- Plain bearing for one end of a small gear's steel axle; each servo has one below the gear and one above, so 100,000 a year.
- Datum: the axle's axis, at the bush face next to the gear.
- Axle: hardened and ground, 1.98 mm across; reaches up to 2.5 mm into the bush.
- Housings: 4.0 mm holes with a 0.3 mm countersink, one 2.6 mm deep in an aluminium post of 6 mm, one 2.4 mm deep in a glass-filled nylon boss.
- Load at stall: up to 120 N sideways. Free speed 658 rpm, both ways.
- The gear may rest on the face.
- Greased once, for life.

Speed is low: 1.98 mm at 658 rpm slides at 0.07 m/s. The load is what counts, and 120 N on about 2 x 2 mm of full contact is 30 MPa, which greased phosphor bronze takes. 

The bore is reamed to 2.0 mm, which gives 0.02 mm of play on the axle. The outside is knurled to 4.04 mm, a 0.04 mm press that holds in aluminium and in nylon, so one bush serves both places. It leaves 1 mm of wall in the post.

Its length of 2.6 mm fills the post's hole and stands 0.2 mm out of the boss, so the gear meets bronze there. The axle's end stays inside. A 0.3 mm chamfer leads the bush into its hole; 0.1 mm chamfers at the bore lead in the axle.

CAD program (CadQuery, mm):

```python
"""Axle bush."""

import cadquery as cq

lead_in = 0.3
bore_chamfer = 0.1
axle_bore = 2
bush_d = 4
bush_l = 2.6
bush_press = 0.04


def half_section(points):
    """The section of a turned piece, from (diameter, z) points."""
    return cq.Workplane("XZ").polyline([(d / 2, z) for d, z in points]).close()


def bore_points(bore, z0, z1):
    """A bore with a chamfer at each mouth, from the top down."""
    return [(bore + 2 * bore_chamfer, z1), (bore, z1 - bore_chamfer), (bore, z0 + bore_chamfer), (bore + 2 * bore_chamfer, z0)]


hole_d = bush_d
length = bush_l
bore = axle_bore

d = hole_d + bush_press
result = half_section(
    [(d, 0), (d, length - lead_in), (d - 2 * lead_in, length), *bore_points(bore, 0, length)]
).revolve(360, (0, 0), (0, 1))
```
